- Axle of a robot's elbow. It stays still in the forearm, while the lower arm and a levelling plate turn on it.
- Stack along it, in mm from the outer face of the first bearing: bearing 0–32, spacer to 57, forearm to 247, spacer to 272, bearing to 304, spacers to 354, bearing to 386, spacer and shim to 412, bearing to 444.
- All bores are 50 mm. The forearm and bearings go on by hand.
- End plates, 62 mm across, must clamp the whole stack; shims set the taper bearings' preload.
- Worst load: 2.1 kN m of bending at the second bearing, from the overhung plate.
- Greased and sealed. Yearly need: 300.

The bearings fix the diameter, so the material has to carry the load. Bending of 2.1 kN m on a 50 mm round gives 2,100,000 / 12,270 = 171 MPa. Bright 42CrMo4 bar, bought quenched and tempered, bears this with a wide margin and needs no heat treatment afterwards.

The bar is sawn, faced at both ends and ground to 49.975–49.985 mm; the program draws the middle, 49.98 mm. A bearing's bore may be as small as 49.988 mm, so a shaft of 49.99 mm could be 0.002 mm tight and not go on by hand. This one has at least 0.003 mm of play there, a close fit that still slides through forearm and bearings. Chamfers of 1.5 mm lead it in.

I make it 443 mm long, 1 mm shorter than the stack. One end plate sits tight on the shaft as its head. The other keeps that 1 mm of gap, so it clamps the stack and doesn't stop on the shaft. Each end has an M12 thread, 25 mm deep, for its plate. There are no shoulders or grooves: the spacers place everything, and nothing notches the bar where it bends.

CAD program (OpenSCAD, mm):

```openscad
/*
Elbow shaft. z = 0 is its end in the last bearing; the outer face of the first bearing is at z = 443.

The constants for places along the stack count from the arm's centre plane instead, with plus (right) toward the first bearing.
*/

$fn = 96;
eps = 0.01;

SNUG = 0.02;  // taken off the shaft's diameter; it is ground to 49.975-49.985, to slide into the smallest bearing bore, 49.988
BOSS_RIGHT = 45;
ELBOW_BOSS_LEFT = -145;
SHAFT_D = 50;
MAIN_BEARING = [50, 90, 32];
SPACER = [62, 25];
KEEPER_THICK = 10;
SHAFT_SHORT = 1;
SHAFT_LEAD = 1.5;
HUB_SHIM = [50.2, 62, 1];
EAR_FACE = SPACER[1] + MAIN_BEARING[2] + KEEPER_THICK;  // from the forearm's boss
HUB_STACK = ELBOW_BOSS_LEFT - 3 * SPACER[1] - MAIN_BEARING[2];  // where the plate's bearings begin
HUB_SHOULDER = [HUB_STACK - MAIN_BEARING[2], HUB_STACK - MAIN_BEARING[2] - SPACER[1] - HUB_SHIM[2]];  // between the cups, which stand back to back
HUB_LEFT = HUB_SHOULDER[1] - MAIN_BEARING[2] - KEEPER_THICK;

// A tapped hole down from z = 0, with room for the tap and a drill point below the thread.
module tapped(thread, length, pitch) {
    d = round((thread - pitch + 0.01) * 10) / 10;
    depth = length + 3 * pitch;
    rotate_extrude()
        polygon([
            [0, eps],
            [thread / 2, eps],
            [thread / 2, -length],
            [d / 2, -length],
            [d / 2, -depth],
            [0, -depth - 0.3 * d]
        ]);
}

// A round bar with a chamfer on each end.
module turned(d, length, edge) {
    rotate_extrude()
        polygon([
            [0, 0],
            [d / 2 - edge, 0],
            [d / 2, edge],
            [d / 2, length - edge],
            [d / 2 - edge, length],
            [0, length]
        ]);
}

SHAFT_RIGHT = BOSS_RIGHT + EAR_FACE - KEEPER_THICK;  // the right keeper is the shaft's head; the left one draws cones, spacers and forearm together
ELBOW_SHAFT_LENGTH = SHAFT_RIGHT - (HUB_LEFT + KEEPER_THICK + SHAFT_SHORT);
END_THREAD = 25;

module pivot_shaft(length) {
    difference() {
        turned(SHAFT_D - SNUG, length, SHAFT_LEAD);
        translate([0, 0, length]) tapped(12, END_THREAD, 1.75);
        rotate([180, 0, 0]) tapped(12, END_THREAD, 1.75);
    }
}

pivot_shaft(ELBOW_SHAFT_LENGTH);
```
